A robot hand's painted aluminium shell gets knocked and rubbed at the back corner on the thumb's side. This pad guards that corner.

Datum: centre of the wrist face, x toward the thumb, y to the back, z toward the fingertips. A recess 0.4 mm deep is provided; the shell's curved skin is issued as shared geometry. Seen from behind, the recess starts at x 30 and runs outward round the corner, from z 41 to 113 at its inner edge. Seen from the side, it reaches forward to about y 6 near z 61, and only to about y 14 at its ends. A screw head at y 4, z 95.5 must stay reachable.

The hand weighs 1.2 kg and may be set down, tilted, on this corner. Indoor use; 3,000 a year.

The load is small, about 12 N, so what matters is that the pad covers the corner and doesn't slide or mark the table. Pressed silicone does both, and it bends round the shell's curve as it is bonded.

A base 0.7 mm thick fills the recess, with 0.05 mm for the bond beneath it and 0.1 mm round the outline. It stands 0.35 mm above the shell. A raised field takes the contact 0.45 mm higher. The field keeps about 2 mm inside the outline, so the edge is thin and low.

Slanting grooves divide the field. They lie at 35 degrees to the crosswise direction, at a pitch of 2.8 mm along the hand, and are 0.9 mm wide measured square to their run. They end on the base, so the pad stays in one piece. The pad follows the recess and so leaves the side screw free.

The model, in CadQuery:

```python
"""Right back pad."""

import math
import cadquery as cq

BOND = 0.05                             # glue line under a pad
PALM_ROWS = [(-1, -29.4, 29.4, -21.7, 21.7, 2.1, 2.1), (3, -29.7, 29.6, -21.4, 21.5, 2.1, 2.1), (7.5, -32, 31.3, -20.8, 21.2, 2.2, 2.2), (11, -36.2, 33.7, -20.5, 21, 2.5, 2.4),
             (15, -41.2, 38.2, -20.5, 21, 3, 2.8), (21, -44.8, 43.2, -20.7, 21.3, 3.8, 3.3), (31, -48.1, 46.4, -21, 22, 4.8, 3.8), (46, -50.1, 48.1, -21, 22.7, 5.2, 4),
             (63, -50.7, 48.8, -21, 23.3, 5.4, 4.2), (83, -49.8, 48.1, -21, 23.3, 5.8, 4.4), (105, -47.9, 47, -21, 23.3, 7.5, 4.8), (127, -45.7, 45.4, -21, 23.3, 11, 5),
             (150, -43.6, 44, -21, 23.3, 11, 5)]
DRAFT = 1.5
RECESS = 0.4
BACK_PAD_X, BACK_PAD_Z, BACK_RIB = 31, (41, 113), (2.8, 1.1, 35)      # inner edge; foot and top; pitch, groove and slant of the ribs


def outline(plane, *corners):
    """A closed wire on a plane through corners (u, v), or (u, v, radius) where they are rounded."""
    stops = []
    for before, corner, after in zip(corners[-1:] + corners[:-1], corners, corners[1:] + corners[:1]):
        p = cq.Vector(*corner[:2])
        if len(corner) == 2:
            stops.append((p,))
            continue
        a, b = (cq.Vector(*before[:2]) - p).normalized(), (cq.Vector(*after[:2]) - p).normalized()
        half, r = math.acos(a.dot(b)) / 2, corner[2]
        stops.append((p + a * (r / math.tan(half)), p + (a + b).normalized() * (r / math.sin(half) - r), p + b * (r / math.tan(half))))
    wire = cq.Workplane(plane).moveTo(stops[0][-1].x, stops[0][-1].y)
    for stop in stops[1:]:
        wire = wire.lineTo(stop[0].x, stop[0].y)
        if len(stop) == 3:
            wire = wire.threePointArc(stop[1], stop[2])
    if len(stops[0]) == 3:
        wire = wire.lineTo(stops[0][0].x, stops[0][0].y).threePointArc(stops[0][1], stops[0][2])
    return wire.close()


def steps(first, last, pitch):
    return [first + k * pitch for k in range(int((last - first) / pitch + 1e-6) + 1)]


def section(z, x0, x1, y0, y1, mid, front, back, draft, count):
    """The outline at height z: x0 to x1 wide at y = mid, y0 to y1 deep. front, back: 2 is an ellipse, 6 nearly square."""
    x, half, edges = (x0 + x1) / 2, (x1 - x0) / 2, []
    for deep, power in ((y0 - mid, front), (y1 - mid, back)):
        lean = math.tan(math.radians(draft)) * abs(deep)
        turns = [k * math.pi / 600 for k in range(601)]
        rise = [math.sin(t) ** (2 / power) if 0 < k < 600 else 0 for k, t in enumerate(turns)]
        fine = [cq.Vector(x + (half - lean * r) * math.copysign(abs(math.cos(t)) ** (2 / power), math.cos(t)), mid + deep * r, z) for t, r in zip(turns, rise)]
        run = [0]
        for a, b in zip(fine, fine[1:]):
            run.append(run[-1] + (b - a).Length)
        points, i = [fine[0]], 0
        for k in range(1, count):
            s = run[-1] * k / count
            while run[i + 1] <= s:
                i += 1
            points.append(fine[i] + (fine[i + 1] - fine[i]) * ((s - run[i]) / (run[i + 1] - run[i])))
        points.append(fine[-1])
        ways = [cq.Vector(-lean, way * deep, 0).normalized() * (run[-1] / count) for way in (1, -1)]
        edges.append(cq.Edge.makeSpline(points, tangents=ways, parameters=list(range(count + 1)), scale=False))
    return cq.Wire.assembleEdges(edges)


def even(rows, count):
    """Rows at even steps, on curves that pass through the given ones and never overshoot them."""
    gaps = [math.hypot(b[0] - a[0], max(abs(v - u) for u, v in zip(a[1:5], b[1:5]))) for a, b in zip(rows, rows[1:])]
    rates = [[(v - u) / h for u, v in zip(a, b)] for a, b, h in zip(rows, rows[1:], gaps)]
    slopes = [rates[0], *([2 * p * q / (p + q) if p * q > 0 else 0 for p, q in zip(a, b)] for a, b in zip(rates, rates[1:])), rates[-1]]
    out = []
    for i in range(count):
        s, k = i * sum(gaps) / (count - 1), 0
        while k < len(gaps) - 1 and s > gaps[k]:
            s, k = s - gaps[k], k + 1
        t, h = s / gaps[k], gaps[k]
        out.append([(1 + 2 * t) * (1 - t) ** 2 * a + t * (1 - t) ** 2 * h * p + t * t * (3 - 2 * t) * b + t * t * (t - 1) * h * q
                    for a, b, p, q in zip(rows[k], rows[k + 1], slopes[k], slopes[k + 1])])
    return out


def palm_skin(proud=0.0):
    """The palm's outer body, or the body so far outside it (inside, if negative)."""
    rows = [(z, x0, x1, y0, y1, 0, front, back) for z, x0, x1, y0, y1, front, back in PALM_ROWS]
    rows = even(rows, 36)
    grown = []
    for k, row in enumerate(rows):
        a, b = rows[max(k - 1, 0)], rows[min(k + 1, len(rows) - 1)]
        grown.append([row[0], *(row[i] + (-1) ** i * proud * math.hypot(1, (b[i] - a[i]) / (b[0] - a[0])) for i in range(1, 5)), *row[5:]])
    return cq.Workplane(obj=cq.Solid.makeLoft([section(*row, DRAFT, 26) for row in grown]))


def back_pad_room(side, less=0.0):
    """The corner of the back that a pad covers: one outline seen from behind, another from the side."""
    (foot, top), x = BACK_PAD_Z, BACK_PAD_X + less
    middle = (PALM_ROWS[8][1] + PALM_ROWS[8][2]) / 2
    behind = outline("XZ", *[(middle + side * u, *rest) for u, *rest in ((x, foot + less, 5), (60, foot + 6 + less), (60, top - 8 - less), (x, top - less, 6))])
    beside = outline("YZ", (30, foot - 7 + less), (30, top + 8 - less), (15 + less, top - 3 - less, 8), (5.5 + less, foot + 20, 16), (14 + less, foot + 2 + less, 6))
    return behind.extrude(-30).intersect(beside.extrude(side * 60))


side = 1

pitch, groove, slant = BACK_RIB
rise = 40 * math.tan(math.radians(slant))
blades = cq.Workplane("XZ")
for z in steps(22, 100, pitch):
    blades = blades.polyline([(side * 20, z + rise), (side * 60, z), (side * 60, z + groove), (side * 20, z + rise + groove)]).close()
blades = blades.extrude(-30)

result = (
    back_pad_room(side, 2).intersect(palm_skin(0.8))
    .cut(blades)
    .union(back_pad_room(side, 2 * BOND).intersect(palm_skin(0.35)))
    .cut(palm_skin(BOND - RECESS))
)
```
